A robot's crank pushes a link through this pin, which stands out of the crank at one end only. Depths count from the machined face of the crank's boss, which is 80 thick. The boss has a Ø49.97 seat for the pin, 56 deep, and an M16 thread through the seat's floor. The link swings on two 32010 taper roller bearings (50 x 80 x 20), at 0 to 20 and 32 to 52 mm outside that face. The inner one rests on the boss, and the pin has to clamp the outer one. The preload is set by a shim, 50 across and about 1 mm thick, under the pin's inner end. A closing cover lies 70 mm out. The link's force peaks at 114 kN, midway between the bearings. Fitters must be able to draw the pin outward to change the shim. Yearly need: 600.

The pin is a cantilever. With 114 kN acting 26 mm from the boss, the bending moment is 3.0 kNm. A Ø50 pin with a 17.5 mm hole has a section modulus of 12,100 mm³, so the stress is 245 MPa. That calls for tempered 42CrMo4, turned from bar that is bought already tempered.

One diameter, 50.02, serves both the bearings and the press fit, 55 deep in the boss. A Ø60 head clamps the outer bearing. An M16 screw through the middle pulls the pin down on its shim, so the shim's thickness alone sets the preload.

The head is 16 high and hollow. The screw's head sinks into it and ends flush, 2 mm below the cover's seat. The same hollow is threaded M27x1.5 over 13 mm, so that once the screw is out a puller can draw the pin against its press fit.

The part in OpenSCAD (millimetres):

```openscad
// Link pin. z points out of the crank, and the machined face of the crank's boss is at z = 70.

$fn = 96;
eps = 0.01;

BREAK = 1;    // on turned edges
PLAY = 0.04;  // off a small spigot that slips into its seat
SHIM = 1;     // chosen in steps of 0.05 to set a preload

BEARING_BORE = 50;  // 32010
EYE_OUT = 122;
EYE_CAP = 140;
CRANK_PIN_FLOOR = 14;  // height of the seat's floor, under the shims
PIN_HEAD = 60;

// the thread in the pin's head, by which it is drawn out again once its screw is out
PULLER_D = 27;
PULLER_PITCH = 1.5;
PULLER_LONG = 13;
PULLER_TOP = EYE_CAP - 2;

bottom = CRANK_PIN_FLOOR + SHIM;
shank_d = BEARING_BORE + 0.02;
head_d = PIN_HEAD - PLAY;
screw_hole_d = 17.5;
puller_core_d = PULLER_D - PULLER_PITCH;

module barrel(d, a, b) {
    translate([0, 0, a]) cylinder(d = d, h = b - a);
}

module turned_body() {
    rotate_extrude()
        polygon([
            [0, bottom],
            [shank_d / 2 - BREAK, bottom],
            [shank_d / 2, bottom + BREAK],
            [shank_d / 2, EYE_OUT],
            [head_d / 2 - BREAK, EYE_OUT],
            [head_d / 2, EYE_OUT + BREAK],
            [head_d / 2, PULLER_TOP - BREAK],
            [head_d / 2 - BREAK, PULLER_TOP],
            [0, PULLER_TOP]
        ]);
}

difference() {
    turned_body();

    barrel(screw_hole_d, bottom - eps, PULLER_TOP + eps);
    barrel(puller_core_d, EYE_OUT, PULLER_TOP + eps);
    barrel(PULLER_D, PULLER_TOP - PULLER_LONG, PULLER_TOP + eps);

    // broken edge at the mouth of the thread
    translate([0, 0, PULLER_TOP - BREAK])
        cylinder(h = BREAK + eps, r1 = puller_core_d / 2, r2 = puller_core_d / 2 + BREAK + eps);
}
```
